This wheel sits in the middle of a servo's gear train and must lift the drive from a low mesh to a high one, round an obstacle. Heights are from the top of the fixed column it turns round. That column is 4.6 mm across down to -2.3 mm and 7.2 mm across below. A 12-tooth pinion (module 0.3, 20 degrees, shift +0.4) drives it from 9.3 mm away with teeth from -4.2 to -1.8 mm; larger gears on that axis close off both ends of this gap. Above it, on the same axis, a 6.6 mm pinion runs up to 2.1 mm, where a 15.1 mm wheel begins. A steel pinion with a 3.205 mm stub, 1.6 mm long, is pressed in from above, flush with the column's top, to mesh with that wheel. The pinion is bored to run on a fixed 2 mm pin that stands in the column, and so guides the wheel. The ratio is 50:12, the torque 0.135 N m at stall, the speed 720 rpm. Make 200,000 a year.

The toothed rim has to run low while its pinion sits high, with a column in between, so the wheel becomes an upturned cup that turns round the column.

The rim has 50 teeth and is 1.2 mm thick, which leaves 0.6 mm to the gears above and below. The cup is 5.2 mm high and ends 0.5 mm under the high wheel. Its 7.8 mm bore clears the column by about 0.3 mm, and at 9.6 mm outside the wall is 0.9 mm. That leaves more than 1 mm to the neighbouring pinion.

The roof is 1.6 mm thick, as long as the stub. Its 3.175 mm bore is 0.03 mm tight on the steel and has to pass 0.135 N m, which is to be tested.

The teeth carry about 20 N, low enough for brass. C360 turns cleanly, so the cup is turned from bar, reamed, hollowed from the back and then hobbed. The teeth are cut 0.045 mm thin to run free on moulded centres.

CAD program (CadQuery, mm):

```python
"""Second wheel, roof up. z = 0 is the underside of its toothed rim, 3.6 mm below the column's top."""

import cadquery as cq
from math import acos, cos, pi, radians, sin, tan

lead_in = 0.3
pressure_angle = 20
wide_backlash = 0.045  # one hobbed gear of each mesh is cut thinner, to run free on the centres of a moulded case
wheel_2_teeth = (0.3, 50, -0.4, wide_backlash)


def tip_d(teeth):
    module, count, shift, _ = teeth
    return module * (count + 2 + 2 * shift)


deck_z = 25.7
deck_t = 1.4
deck_under = deck_z - deck_t
bush_l = 2.2
stub_2_d = 3.175
wheel_chamfer = 0.2
wheel_1_t = 1
wheel_2_t = 1.2
face_gap, drum_gap = 0.6, 0.5  # either side of the second wheel's teeth, and under the third wheel
pinion_3_l = 3.9
drum_d, drum_bore_d, drum_roof = 9.6, 7.8, 1.6
pinion_1_l = wheel_2_t + 2 * face_gap
gear_1_z = deck_under + bush_l
wheel_2_z = gear_1_z + wheel_1_t + face_gap
gear_3_z = gear_1_z + wheel_1_t + pinion_1_l
wheel_3_z = gear_3_z + pinion_3_l
drum_h = wheel_3_z - drum_gap - wheel_2_z


def polar(radius, angle):
    return (radius * cos(angle), radius * sin(angle))


def tooth_outline(teeth):
    """Involute spur teeth, the first on +X."""
    module, count, shift, thinning = teeth
    pressure = radians(pressure_angle)
    pitch_r = module * count / 2
    base_r, tip_r, root_r = pitch_r * cos(pressure), tip_d(teeth) / 2, pitch_r + module * (shift - 1.25)
    thickness = module * (pi / 2 + 2 * shift * tan(pressure)) - thinning

    def half_angle(r):
        roll = acos(min(base_r / r, 1))
        return thickness / (2 * pitch_r) + tan(pressure) - pressure - tan(roll) + roll

    mid_r = (root_r + tip_r) / 2
    foot, middle, land = half_angle(root_r), half_angle(mid_r), half_angle(tip_r)
    step = 2 * pi / count
    outline = cq.Workplane("XY").moveTo(*polar(root_r, -foot))
    for k in range(count):
        a = k * step
        outline = (
            outline
            .threePointArc(polar(mid_r, a - middle), polar(tip_r, a - land))
            .threePointArc(polar(tip_r, a), polar(tip_r, a + land))
            .threePointArc(polar(mid_r, a + middle), polar(root_r, a + foot))
            .threePointArc(polar(root_r, a + step / 2), polar(root_r, a + step - foot))
        )
    return outline.close()


wheel = (
    cq.Workplane("XY")
    .circle(drum_d / 2)
    .extrude(drum_h)
    .faces(">Z")
    .edges()
    .chamfer(lead_in)
    .union(tooth_outline(wheel_2_teeth).extrude(wheel_2_t))
    .cut(cq.Workplane("XY").circle(drum_bore_d / 2).extrude(drum_h - drum_roof))
    .faces(">Z")
    .workplane(origin=(0, 0, drum_h))
    .cskHole(stub_2_d, stub_2_d + 2 * wheel_chamfer, 90)
)

result = wheel
```
